An actuator's pinion turns 135° and is halted at each end when a cam on it strikes a set bolt. The origin is where the pinion's axis crosses the cylinder's; x runs right along the cylinder, y to the rear, z up; mm.

- Bolts: M10, along y at x ±20.5, z 53, tips Ø8.8 at y −16, adjustable by ±5°. At home the cam rests on the right one; it turns anticlockwise to the left one.
- Pinion: Ø40 shoulder at z 42, bush end at z 58. Between them it is Ø34.9 with seven round flutes, R6.55 down to Ø31.4, 45° apart, and corners rounded to R2.95. The eighth, at 22.5° from +x at home, is missing. The pinion can sink by 0.1, which gives the cam its play.
- Load: 425 N m against either bolt.
- Room: cylinder bore Ø125; racks below z 35.
- Wrong assembly must be impossible.
- Air with oil mist; 500 a year.

A bolt 20.5 from the axis that stops 425 N m takes 425 / 0.0205 = 20.7 kN. Even over its whole Ø8.8 tip that is 340 MPa, so the cam is milled from 42CrMo4 and hardened.

One lobe serves both bolts. Each flank lies 16 off the axis, in the plane of the bolt's tip, and so lands flat on it at the nominal setting. The lobe's radius of 30.5 covers the tip's far edge, which lies at √(24.9² + 16²) = 29.6.

The cam fills the 16 between shoulder and bush. At that full thickness the lobe's rim would reach √(30.5² + 58²) = 65.5 from the cylinder's axis, and the bore ends at 62.5. I bevel the top down to 12 at the rim, which clears the bore by 0.45. The bevel also uncovers 6.7 mm² at the top of the bolt's tip, of 60.8, so the pressure rises to 20 700 / 54.1 = 383 MPa, which the hardened steel still bears.

The broached bore follows the pinion's flutes, with R3 corners, and leaves at least 4 of hub inside R21.5. Its plain place fixes the angle, and upside down the rim would foul the bore.

The part in build123d (millimetres):

```python
"""Stop cam, turned as at home. Its underside lies on z = 0, which is z 42 in the actuator."""

import math
from build123d import *

TRAVEL = 135
EDGE_BREAK = 0.5
STOP_TIP = 16
CAM_T = 16
CAM_HUB_R = 21.5
CAM_R = 30.5
CAM_BLEND = 4.5
SPLINE_D, SPLINE_ROOT, SPLINE_FLUTES, SPLINE_FLUTE_R, SPLINE_TIP_R = 35, 31.5, 7, 6.5, 3  # at most 430 MPa in the cam's hub at 425 N m
CAM_BEVEL = ((44, CAM_T), (62, 11.8))  # diameter, height: it follows the cylinder's bore, so that the lobe still covers all but a ninth of the bolt's tip
CUT = Mode.SUBTRACT


def turned(*corners):
    """Half the section of a round piece, from its corners as (diameter, height)."""
    with BuildSketch(Plane.XZ) as section:
        Polygon(*[(d / 2, z) for d, z in corners], align=None)
    return section.sketch


def cam_seat(play=0):
    """The round-toothed spline that drives the stop cam. It has no flute under the lobe, so that the cam fits one way only."""
    step = 360 / (SPLINE_FLUTES + 1)
    first = 90 - TRAVEL / 2 + step
    with BuildSketch() as seat:
        with Locations(Rot(0, 0, first)):
            Circle((SPLINE_D - play) / 2)
        with PolarLocations(SPLINE_ROOT / 2 + SPLINE_FLUTE_R, SPLINE_FLUTES, first, SPLINE_FLUTES * step):
            Circle(SPLINE_FLUTE_R + play / 2, mode=CUT)
        fillet(seat.vertices(), SPLINE_TIP_R - play / 2)
    return seat.sketch


def stop_cam_outline():
    """Each flank of its lobe lies square on a stop bolt at one end of the travel."""
    reach = math.sqrt(CAM_R**2 - STOP_TIP**2)
    right = [Vector(x, -STOP_TIP) for x in (0, reach)]
    left = [Vector(-x, -STOP_TIP).rotate(Axis.Z, -TRAVEL) for x in (reach, 0)]
    with BuildSketch() as outline:
        with BuildLine():
            Polyline(*left, (0, 0), *right)
            RadiusArc(right[1], left[0], -CAM_R)
        make_face()
        Circle(CAM_HUB_R)
        fillet(outline.vertices().filter_by(lambda v: v.center().length < CAM_HUB_R + 1), CAM_BLEND)
        fillet(outline.vertices().filter_by(lambda v: v.center().length > CAM_R - 1), EDGE_BREAK)
    return outline.sketch


with BuildPart() as cam:
    extrude(stop_cam_outline(), CAM_T, dir=(0, 0, 1))
    revolve(Rot(0, 0, 180) * turned(*CAM_BEVEL, (CAM_BEVEL[1][0], CAM_T)), Axis.Z, mode=CUT)
    extrude(cam_seat(), CAM_T, mode=CUT)

result = cam.part
```
